A shaft across an adjustable bed carries the motor's torque to two lifting arms. From the bed's middle, the motor unit hangs on it at 80 mm to one side, in a standard 34 mm seat, and a lever is welded on there. The arms are welded on near both ends, between 378 and 405 mm out. Solid end pieces, 32 mm in diameter and threaded for the pivot screws, are butt welded on from 418.5 mm outward. A user sitting halfway along the raised head section loads the shaft with 330 Nm from each arm, or nearly 660 Nm from one arm if they sit at the side. The motor unit then also presses down on its seat with 1.1 kN, between bearings 440 mm either side of the middle. Two shafts per bed make 8000 a year.

Torque is the main load, so a round tube is the right section. The 34 mm seat suits the stock size of 33.7 mm, which turns in it without machining. It is sawn to 837 mm, and the end pieces are welded to its faces.

With a 2.6 mm wall the torsion modulus is 3670 mm³. Then 330 Nm gives 90 MPa of shear, and 660 Nm from one arm gives 180 MPa. The motor unit bends the tube between its bearings: 1100 N x 360 mm x 520 mm / 880 mm is 234 Nm, or 127 MPa. Together that comes to about 340 MPa, so the tube is S355.

The outside stays plain from end to end. The lever fits round it, the arms are notched to sit against it, and all are welded in a jig that sets their angles, so the shaft needs no holes or keyways to weaken it. It is powder coated as a weldment.

CAD program (CadQuery, mm):

```python
"""Cross shaft. It runs along Z from one end at z = 0; the bed's middle is at z = 418.5."""

import cadquery as cq

WIDTH = 900
TUBE_W = 20
PLATE = 4
FRAME_IN = WIDTH / 2 - TUBE_W
SHAFT_D = 33.7
SHAFT_WALL = 2.6
FLANGE = 1
SHAFT_END_L = 16
END_PLAY = 1.5
SHAFT_SCREW = (10, 10)
BRACKET_Y = FRAME_IN + TUBE_W / 2
SCREW_SEAT = BRACKET_Y + PLATE / 2 + FLANGE + END_PLAY - SHAFT_SCREW[1]
SHAFT_END = SCREW_SEAT - SHAFT_END_L
d = SHAFT_D
bore = SHAFT_D - 2 * SHAFT_WALL
length = 2 * SHAFT_END

result = cq.Workplane("XY").circle(d / 2).circle(bore / 2).extrude(length)
```
